Each of three joints in a desk robot arm turns on a 4 × 13 × 5 mm ball bearing, and something must hold that bearing's inner ring 2.5 mm off the fixed link's plastic face while an M4 screw clamps ring and link together. The inner ring is 6.9 mm across at its face, the outer ring turns with the moving link, and that link reaches in front of the bearing with a 10.5 mm hole; the fixed face is backed by a 10.5 mm boss round a 5 mm brass insert. At 100 arms a year that makes 300 pieces.

The piece passes the screw's clamping force and must touch nothing that turns. Its length sets where the moving link runs, so it is turned from brass C360 and faced at both ends to 2.5 mm.

Toward the bearing a neck of 6.6 mm, 0.8 mm long, bears on the 6.9 mm inner ring alone. A plain 9.5 mm sleeve would reach past that ring and could rub on what turns round it.

Toward the link it widens to 9.5 mm. That gives 57 mm² of foot on insert and plastic, and still clears the moving link's 10.5 mm hole by 0.5 mm all round. The 4.2 mm bore passes the M4 screw and is smaller than the insert, so the screw pulls the insert against brass and can't draw it out.

CAD program (FreeCAD, mm):

```python
"""Idler spacer."""

import FreeCAD as App
import Part
from FreeCAD import Vector

NOSE_HALF = 22.5
FORK_OUT = 30
BEARING_W = 5
SPACER_D, SPACER_NECK, SPACER_NECK_L, SPACER_BORE = 9.5, 6.6, 0.8, 4.2
SPACER_L = FORK_OUT - BEARING_W - NOSE_HALF


def round_holes(shape, points, d, z0, z1):
    """Drills the piece in work between two levels."""
    for x, y in points:
        shape = shape.cut(Part.makeCylinder(d / 2, abs(z1 - z0), Vector(x, y, min(z0, z1))))
    return shape


spacer = Part.makeCylinder(SPACER_D / 2, SPACER_L - SPACER_NECK_L)
spacer = spacer.fuse(Part.makeCylinder(SPACER_NECK / 2, SPACER_L)).removeSplitter()
spacer = round_holes(spacer, [(0, 0)], SPACER_BORE, 0, SPACER_L).removeSplitter()

result = spacer
Part.show(result)
```
